Survey antennas screw onto a 5/8-11 UNC male thread; their socket is 18 mm deep. We need the stud that carries one on a flat mount, two to a robot and 600 a year.

One M6 screw comes up through the mount into the stud. There are two mounts: in one the screw stands 14 mm out of the surface, in the other 8 mm, and the same stud must suit both. The antenna's underside must sit 4 mm above the mount, on a seat no wider than 50 mm.

The antenna weighs 0.3 kg, with its weight about 30 mm above the mount, and is jolted at 5 g. It is taken off and put back by hand, outdoors, for years.

Repeated hand fitting in rain and grit asks for a thread that neither rusts nor loses a coating, so the stud is stainless. Grade 303 turns freely, and the whole part comes off the lathe from bar.

A collar 24 mm across and 4 mm thick sets the antenna's height and gives it a seat outside the thread. Above it stand 14 mm, which fit inside the 18 mm socket, so the antenna always lands on the collar and never on the stud's tip. A relief 12.6 mm across and 4.15 mm wide lets the thread run out before the collar.

The M6 thread goes right through the 18 mm length, so both screws fit without bottoming. The relief is the thinnest place, but the jolt there is only 15 N × 30 mm / 186 mm³ = 2.4 MPa. Passivating finishes it.

The part in FreeCAD (millimetres):

```python
"""Antenna stud."""

import FreeCAD as App
import Part
from FreeCAD import Vector

UNC_D = 15.875
RELIEF = {"UNC": (12.6, 4.15)}  # thread reliefs: diameter, width
STUD_D = 24
STUD_COLLAR = 4
STUD_L = 18


def turned(profile):
    """Revolves a profile of (radius, z) about the Z axis."""
    points = [Vector(radius, 0, z) for radius, z in profile]
    face = Part.Face(Part.makePolygon(points + points[:1]))
    return face.revolve(Vector(0, 0, 0), Vector(0, 0, 1), 360)


r, collar, root, neck = UNC_D / 2, STUD_D / 2, RELIEF["UNC"][0] / 2, STUD_COLLAR + RELIEF["UNC"][1]
stud = turned([(0, 0), (collar - 0.5, 0), (collar, 0.5), (collar, STUD_COLLAR), (root, STUD_COLLAR), (root, neck), (r, neck), (r, STUD_L - 1.5), (r - 1.5, STUD_L), (0, STUD_L)])
stud = stud.cut(Part.makeCylinder(6 / 2, STUD_L))

result = stud
Part.show(result)
```
